Needed: the shaft that takes a toy robot's drive from its gear unit, through a frame rail, to a crank disc.
- Datum: the gear unit's face on the rail; x points into the unit.
- Rail: plain 7.2 mm bore from x -12.5 to 0. The shaft runs in it.
- Disc: outer face at x -20.5, with a cross socket 10.1 mm across, arms 2.5 mm, 4.1 mm deep; behind it a 7.1 mm bore. The shaft must keep the disc from coming off outward.
- Output gear: cross socket 5.5 mm across, arms 2.3 mm, from x 0.2 to 6.2. Then a 4.6 mm bore to x 12.2, where it widens at 45 degrees to 5.4 mm. The gear ends at x 19.5.
- Torque up to 0.17 N m, with 13.6 N sideways at x -68.25.
- 60 rpm, dry. Pupils push it in and pull it out by hand, at about 20 N.
- 40,000 a year.

The side load acts 55.75 mm outside the rail: 13.6 x 55.75 = 758 N mm. A 7 mm journal, hollowed to about 3.2 mm there, sees 24 MPa. Acetal carries that, runs dry in the rail and is springy enough for a catch.

The hollow, 16.9 mm deep, leaves a wall of about 1.9 mm, so the bearing face doesn't sink in cooling.

A cross head, 10 mm over its arms and 4 mm long, drives the disc and holds it on. At the inner end a smaller cross, 5.4 mm over its arms, slides into the gear. No screw or press fit is needed.

Two prongs follow, split by a 1.3 mm slot. Their barbs stand 0.4 mm proud and click behind the gear's step; 45 degree flanks let them go again at a firm pull.

The gate sits in a pocket 0.6 mm deep at the inner end of one head arm, so its stub can't hold the head off the disc.

The model, in CadQuery:

```python
"""Axle. Along x, inward from the gear case's face. A cross head drives the disc, the journal runs in the rail, and a cross slides
into the output gear, where two prongs click in and let go at about 20 N."""

import math
import cadquery as cq

PITCH = 12.5
HALF = PITCH / 2
DRAFT, BOSS_DRAFT = 0.5, 0.75
HEAD_ANGLE = 30
HEAD_RUN = 1 / math.tan(math.radians(HEAD_ANGLE))
ROOT = 0.3
UPPER = 5.5
LOWER = 4.5
PULLEY_WIDTH = 5.2
FLOAT, LINK_GAP = 0.15, 1.0
LAYER = PITCH + PULLEY_WIDTH + 2 * FLOAT
INNER_Y = UPPER * PITCH + PITCH + LINK_GAP
PLAY, RUNNING = 0.2, 0.1  # on the diameter, of a moulded bearing and of a seat
DISC_Y = INNER_Y - LAYER + HALF
AXLE_HEAD, AXLE_BORE = (10.0, 2.4), 3.4
GATE_POCKET, GATE_POCKET_LENGTH = 0.6, 2.5
AXLE = 7.0
AXLE_HEAD_LENGTH = 4.0
AXLE_CROSS = (5.4, 2.2)
PRONGS, PRONG_SLOT, PRONG_BARB, PRONG_LENGTH, PRONG_NOSE = 4.4, 1.3, 0.4, 6.0, 1.4
CASE_Y = LOWER * PITCH - HALF
HUB_Z = 0.2
HUB_SOCKET = 6.0
CATCH_Z = HUB_Z + HUB_SOCKET + PRONG_LENGTH


def cross(size):
    span, arm = size
    return cq.Sketch().rect(span, arm).rect(arm, span).circle(span / 2, mode="i").clean()


AXLE_FACE, AXLE_TIP = CASE_Y - DISC_Y + RUNNING, CATCH_Z + PRONG_BARB + PRONG_NOSE

shoulder, root, barb = HUB_Z - ROOT, HUB_Z + HUB_SOCKET - RUNNING, PRONGS / 2 + PRONG_BARB
cone = (AXLE - AXLE_CROSS[0]) / 2

prongs = (
    cq.Workplane("XY")
    .polyline([
        (root, 0),
        (root, PRONGS / 2),
        (CATCH_Z, PRONGS / 2),
        (CATCH_Z + PRONG_BARB, barb),
        (AXLE_TIP - 1.5 * PRONG_BARB * HEAD_RUN, barb),
        (AXLE_TIP, barb - 1.5 * PRONG_BARB),
        (AXLE_TIP, 0),
    ])
    .close()
    .revolve(360, (0, 0, 0), (1, 0, 0))
    .intersect(cq.Workplane("XY").box(2 * AXLE_TIP, AXLE, AXLE_CROSS[1] - PLAY))
)
slot = (
    cq.Workplane("XY")
    .center(AXLE_TIP, 0)
    .slot2D(2 * (AXLE_TIP - root), PRONG_SLOT)
    .extrude(AXLE, both=True)
)
output_cross = (
    cq.Workplane("YZ", origin=(shoulder, 0, 0))
    .placeSketch(cross(AXLE_CROSS))
    .extrude(root - shoulder, taper=DRAFT)
)
journal = (
    cq.Workplane("XY")
    .polyline([
        (AXLE_FACE, 0),
        (AXLE_FACE, AXLE / 2),
        (shoulder - cone, AXLE / 2),
        (shoulder, AXLE_CROSS[0] / 2),
        (shoulder, 0),
    ])
    .close()
    .revolve(360, (0, 0, 0), (1, 0, 0))
)
head = (
    cq.Workplane("YZ", origin=(AXLE_FACE, 0, 0))
    .placeSketch(cross(AXLE_HEAD))
    .extrude(AXLE_HEAD_LENGTH)
)
# a pocket at the inner end of one arm keeps the gate's stub off the disc
pocket = cq.Workplane(
    "XY", origin=(AXLE_FACE + AXLE_HEAD_LENGTH - GATE_POCKET_LENGTH, AXLE_HEAD[0] / 2 - GATE_POCKET, 0)
).box(GATE_POCKET_LENGTH, GATE_POCKET, AXLE, centered=(False, False, True))
bore = (
    cq.Workplane("YZ", origin=(AXLE_FACE, 0, 0))
    .circle(AXLE_BORE / 2)
    .extrude(-AXLE_FACE - AXLE / 2, taper=BOSS_DRAFT)
)

result = prongs.cut(slot).union(output_cross).union(journal).union(head).cut(pocket).cut(bore)
```
